- Holds one sprung drive wheel of a mobile robot, so that the whole drive can be removed as a unit.
- Datum: floor under the drive axle's middle; x outward, y rearward, z up.
- Chassis wall: outer face x 146, M6 studs at (y, z) (−80, 100), (−80, 122), (−52, 122), (85, 122).
- Wheel: 121 mm across, 40 wide, centred at x 187.5, z 60.5; it rises 3 mm and falls 15. Its hub reaches in to x 150.
- Swing arm: 15 mm thick, centred at x 221, on a 12 mm pivot shaft at y −105, z 40. The shaft needs support on both sides, 80.6 mm apart.
- On the arm at x 221: a 24 mm spring at y 64 (135 N), fitted from above; an upper buffer at y 20 (600 N); a lower buffer at y 87.
- Cover screw: M4 post at y −46, z 76.
- Shaft keeper: M4 screw, tapped into the shaft's outer support at y −85, z 40.
- Motor cable: one tie on the outer side at y −99, z 105, one on top at x 190, y −65.
- Room: x up to 245, z above 20.
- 1,000 a year.

Pivot, spring and both stops must keep their places relative to one another, so one folded piece carries them all. It is 4 mm S355, cut by laser and zinc plated.

The front is folded into a channel whose two cheeks hold the shaft. Folding alone would not line up their holes, so both are reamed in one pass afterwards.

The roof lies at z 142, over spring and upper buffer. Together they push up with 735 N, 75 mm out from the wall. Over the 162 mm long bend that is 735 × 75 / (162 × 4²/6) = 128 MPa, even if the front channel adds nothing.

The spring drops in through a 25.5 mm hole, and two M5 nuts beside it take a cap that compresses it. A leg at the rear ends in a lip for the lower buffer. The inner side is arched over the hub, and the four stud holes are 7.2 mm wide to forgive the folds.

The part in CadQuery (millimetres):

```python
"""Right drive bracket. It is drawn with x outward and mirrored at the end, so the finished part lies at negative x."""

import math
import cadquery as cq

SIDES = (1, -1)  # left, right
CLEAR = {2: 2.4, 2.5: 2.9, 3: 3.4, 4: 4.5, 5: 5.5, 6: 6.6}  # clearance holes, by thread
WIDE = {3: 3.8, 4: 5.2, 5: 6.2, 6: 7.2}  # the same across bends
CLINCH = {3: 4.2, 4: 5.4, 5: 6.4, 6: 8.7, 8: 10.5}  # holes for clinch nuts; a clinch stud's hole has the size of its thread
STANDOFF = {3: 4.2, 4: 7.1}  # holes for clinch standoffs
SEAM_Y = -46
SKIRT_SCREW_Z = 76
ARM_L = 105
PIVOT_Z = 40
PIVOT = (-ARM_L, PIVOT_Z)
ARM_X = 221
PIVOT_D = 12
KEEPER_L = 20
WELL_T, WELL_X, WELL_END, ROOF_Z = 4, 230.6, 106, 142
WELL_STUDS = [(-80, 100), *[(y, 122) for y in (-80, -52, 85)]]
SPRING_Y = 64
SPRING_D = 24
CAP_SCREWS = 42
BUMP_BUFFER, BUMP_Y, DROOP_BUFFER, DROOP_Y, LIP_Z = (20, 20, 6), 20, (15, 10, 4), 87, 35  # diameter, height, thread
FRAME_T = 3
WALL_X = 143
LEG_TIE = (-99, 105, "v")
ROOF_TIE = (190, -65, "v")
Z = cq.Vector(0, 0, 1)


def across(axis, span):
    """The workplane square to an axis, at the end of the span from which it extrudes. Points are (y, z) for "X", (x, z) for "Y", (x, y) for "Z"."""
    if axis == "Y":
        return cq.Workplane("XZ").workplane(offset=-max(span))
    return cq.Workplane("YZ" if axis == "X" else "XY").workplane(offset=min(span))


def outline(points):
    """A polygon; a third number rounds that corner."""
    corners = [p[:2] for p in points]
    sketch = cq.Sketch().polygon([*corners, corners[0]])
    for p in points:
        if len(p) > 2 and p[2]:
            sketch = sketch.reset().vertices(cq.selectors.NearestToPointSelector((p[0], p[1], 0))).fillet(p[2])
    return sketch.reset()


def prism(axis, points, span):
    """An outline extruded between two places along the axis."""
    return across(axis, span).placeSketch(outline(points)).extrude(max(span) - min(span))


def holes(axis, centres, d, span):
    return across(axis, span).pushPoints(centres).circle(d / 2).extrude(max(span) - min(span))


def shifted(line, t):
    """An open line moved t to its left, with its corner radii."""
    points = [cq.Vector(p[0], p[1], 0) for p in line]
    ways = [(b - a).normalized() for a, b in zip(points, points[1:])]
    out = []
    for p, given, a, b in zip(points, line, [ways[0], *ways], [*ways, ways[-1]]):
        q = p + Z.cross(a + b) * (t / (1 + a.dot(b)))
        out.append((q.x, q.y, given[2] - t * math.copysign(1, a.cross(b).z)) if len(given) > 2 else (q.x, q.y))
    return out


def fold(axis, line, t, span):
    """Sheet folded along a line of corner points, with the metal on the line's left (on its right if t is negative). Inside radius: one thickness."""
    face = [line[0]]
    for a, b, c in zip(line, line[1:], line[2:]):
        turn = (b[0] - a[0]) * (c[1] - b[1]) - (b[1] - a[1]) * (c[0] - b[0])
        face.append((*b, abs(t) * (2 if turn * t > 0 else 1)))
    face.append(line[-1])
    return prism(axis, face + shifted(face, t)[::-1], span)


def tie_slots(axis, place, span):
    """Two slots with a bridge between them for a cable tie: (u, v, "u" or "v" for the way the cable runs)."""
    u, v, way = place
    centres = [(u, v + s * 5) if way == "u" else (u + s * 5, v) for s in SIDES]
    return across(axis, span).pushPoints(centres).slot2D(7, 4, 0 if way == "u" else 90).extrude(max(span) - min(span))


t, wall, top = WELL_T, WALL_X + FRAME_T, ROOF_Z + WELL_T
out, knee, arch, hem, low, bend = WELL_X + t, ROOF_Z - 10, ROOF_Z - 16, WELL_STUDS[1][1] - 12, PIVOT_Z - 14, 2 * t + 1
front, leg, ear, rear, stop = -ARM_L - 14, WELL_STUDS[0][0] - 8, WELL_STUDS[0][0] + 12, WELL_END - bend, (ARM_X - 15, ARM_X + 15)
web = (PIVOT_Z + 24, top - bend)
cheek = [(front + 12, web[1]), (front + 12, web[0] - 6, 2), (front, web[0] - 12, 6), (front, low, 12)]

bracket = (
    fold("Y", [(wall, knee), (wall, top), (out - bend, top)], -t, (ear + 3, rear))
    .union(prism("X", [(ear + 3, knee), (ear + 3, hem, 6), (-40, hem, 6), (-36, arch, 12), (36, arch, 12), (40, hem, 6), (rear, hem, 6), (rear, knee)], (wall, wall + t)))
    .union(fold("X", [(ear + 3, top), (front, top), (front, web[1])], t, (wall + bend, out - bend)))
    .union(fold("Z", [(wall, front + 12), (wall, front), (out, front), (out, front + 12)], t, web))  # a channel, whose two cheeks hold the pivot square
    .union(prism("X", [*cheek, (12 - ARM_L, low, 12), (ear, WELL_STUDS[0][1] - 12, 10), (ear, web[1], 4)], (wall, wall + t)))
    .union(prism("X", [*cheek, (KEEPER_L - ARM_L + 6, low, 12), (SEAM_Y + 10, SKIRT_SCREW_Z - 8, 6), (SEAM_Y + 10, SKIRT_SCREW_Z + 10, 6), (leg, SKIRT_SCREW_Z + 10, 4), (leg, web[1], 4)], (WELL_X, out)))
    .union(prism("Z", [(stop[0], 0), (ARM_X + 19, 0, 8), (ARM_X + 19, rear, 3), (stop[0], rear)], (ROOF_Z, top)))  # over spring and bump buffer
    .union(fold("X", [(rear - 4, top), (WELL_END, top), (WELL_END, LIP_Z - t), (DROOP_Y - 8, LIP_Z - t)], -t, stop))
    .cut(holes("X", [PIVOT], PIVOT_D, (wall, out)))  # reamed in line after folding
    .cut(holes("X", [(KEEPER_L - ARM_L, PIVOT_Z)], 4, (WELL_X, out)))
    .cut(holes("X", WELL_STUDS, WIDE[6], (wall, wall + t)))
    .cut(holes("X", [(SEAM_Y, SKIRT_SCREW_Z)], STANDOFF[4], (WELL_X, out)))
    .cut(holes("Z", [(ARM_X, SPRING_Y)], SPRING_D + 1.5, (ROOF_Z, top)))
    .cut(holes("Z", [(ARM_X, SPRING_Y + s * CAP_SCREWS / 2) for s in SIDES], CLINCH[5], (ROOF_Z, top)))
    .cut(holes("Z", [(ARM_X, BUMP_Y)], CLEAR[BUMP_BUFFER[2]], (ROOF_Z, top)))
    .cut(holes("Z", [(ARM_X, DROOP_Y)], CLEAR[DROOP_BUFFER[2]], (LIP_Z - t, LIP_Z)))
    .cut(tie_slots("X", LEG_TIE, (WELL_X, out)))
    .cut(tie_slots("Z", ROOF_TIE, (ROOF_Z, top)))
)

result = bracket.mirror("YZ")
```
